- The operator watches the cut through this pane in a saw's lifting side guard.
- Datum: the centre of the opening in the guard.
- Opening: 410 mm wide and 185 mm high, with 5 mm corners, in 2 mm steel sheet. The pane lies flat on the inside of the sheet.
- Behind it a 0.2 mm diamond wire runs at 23 m/s. A broken end may whip against the pane and must not get through.
- The guard rises 450 mm at 200 mm/s and stops at both ends, with the pane on it.
- Coolant spray with fine silicon carbide swarf on the inside; it is wiped clean often.
- Each saw has two such guards: 80 panes a year.

The pane must stay clear and must not shatter. Polycarbonate holds where glass would break, but it stays clear only with a hard coat. A metre of the wire carries only about 0.07 J at 23 m/s, so 4 mm is ample against a whipping end and also keeps the pane stiff in the hand.

It is 450 × 225 mm, which overlaps the opening by 20 mm all round. This border, about 25,000 mm², takes an elastic bond, so the pane needs no holes, where cracks could start. It weighs about half a kilogram, little for the bond when the guard stops.

The corners have a 10 mm radius, which leaves no sharp points to chip or to lift. The outline is routed from flat sheet on a vacuum table. The faces stay as supplied. Bare polycarbonate is soft, and the swarf would soon scratch it dull under the cloth. The sheet is therefore bought with an abrasion-resistant hard coat on one face, which goes toward the wire; the bond goes on the other face, which stays bare. The two faces look alike, so the coated one keeps its marked protective film until the pane is bonded in.

CAD program (OpenSCAD, mm):

```openscad
// Guard window.
// Polycarbonate sheet, hard-coated on one face: the coat is at z = PANE_T, toward the wire; the bare face at z = 0 takes the bond.

$fn = 96;

WINDOW_L = 410;
WINDOW_H = 185;
PANE_T = 4;
PANE_LAP = 20;
PANE_R = 10;

module pane(wide, high) {
    linear_extrude(PANE_T)
        offset(r = PANE_R)
            square([wide + 2 * (PANE_LAP - PANE_R), high + 2 * (PANE_LAP - PANE_R)], center = true);
}

pane(WINDOW_L, WINDOW_H);
```
